- A dead tracked sprayer, up to 850 kg with liquid, is pulled out forward by this point.
- Datum: x back from the deck's front face, z up from the ground, on the machine's centre line.
- A sheet-steel box floor lies above, underside at z 240, starting at x 5. It is only 2 mm thick.
- A 50 mm square axle tube crosses behind it: front face at x 300, from z 160 to 210.
- The box's front cover and trays come out forward, so nothing may stand above z 240. Nothing may hang below z 160.
- Takes a shackle with a 19 mm pin.
- Pull: 2.3 kN up a 1 in 5 slope, doubled for jerks; take 5 kN.
- Stones and mud strike it.
- 400 a year.

A 2 mm floor cannot take 5 kN at one point, so the pull must reach the axle tube. The lug is a single upright plate of 10 mm S235: an eye in front, and a keel running back under the floor to the tube. A laser cuts it complete, with no bends.

The eye is a 20 mm hole at x -35, z 208, far enough forward for a shackle and below the path of cover and trays. The keel is 26 mm deep at its shallowest. The pull acts 19 mm below its middle, so the stress there is 5000 x 19 / 1127 mm³ + 5000 / 260 mm² = 103 MPa, even if the floor gives no help.

At the rear the plate deepens to 70 mm, so that its edge meets 36 mm of the tube's flat face. The lowest point is z 170, above the tube's own underside.

The part in OpenSCAD (millimetres):

```openscad
// Tow lug. Hangs under the box's front edge, and runs back as a keel to the first axle tube.
//
// The origin is at x 7, z 240 of the machine, on its centre line: here x runs back, y up, and z across the plate's thickness.

$fn = 96;

AXLE_X = [325, 755, 1180];  // tubes from beam to beam, between the wheels
AXLE_TUBE = 50;
TOW_X = 7;
TOW_T = 10;
eps = 0.01;

tail = AXLE_X[0] - AXLE_TUBE / 2 - TOW_X;

function xy(c) = [c[0], c[1]];
function unit(v) = v / norm(v);

// Points of an arc of radius r that rounds corner p, between its neighbours a and b.
function arc(a, p, b, r) =
    let (
        u = unit(a - p),
        v = unit(b - p),
        half = acos(u * v) / 2,
        centre = p + unit(u + v) * r / sin(half),
        start = p + u * r / tan(half) - centre,
        from = atan2(start[1], start[0]),
        sweep = (cross(v, u) > 0 ? 1 : -1) * (180 - 2 * half),
        steps = ceil(abs(sweep) * $fn / 360)
    )
    [for (k = [0 : steps]) centre + r * [cos(from + sweep * k / steps), sin(from + sweep * k / steps)]];

// A polygon; a corner [u, v, r] is rounded.
module outline(corners) {
    n = len(corners);
    polygon([
        for (i = [0 : n - 1])
            let (c = corners[i])
            for (q = len(c) == 3
                    ? arc(xy(corners[(i + n - 1) % n]), xy(c), xy(corners[(i + 1) % n]), c[2])
                    : [c])
                q
    ]);
}

module holes(d, places) {
    for (p = places)
        translate([p[0], p[1], -TOW_T / 2 - eps])
            cylinder(d = d, h = TOW_T + 2 * eps);
}

difference() {
    linear_extrude(height = TOW_T, center = true)
        outline([
            [tail, 0], [-4, 0], [-70, -24, 14], [-60, -58, 16],
            [10, -42, 30], [90, -26, 60], [tail - 80, -26, 60], [tail, -70]
        ]);
    holes(20, [[-42, -32]]);
}
```
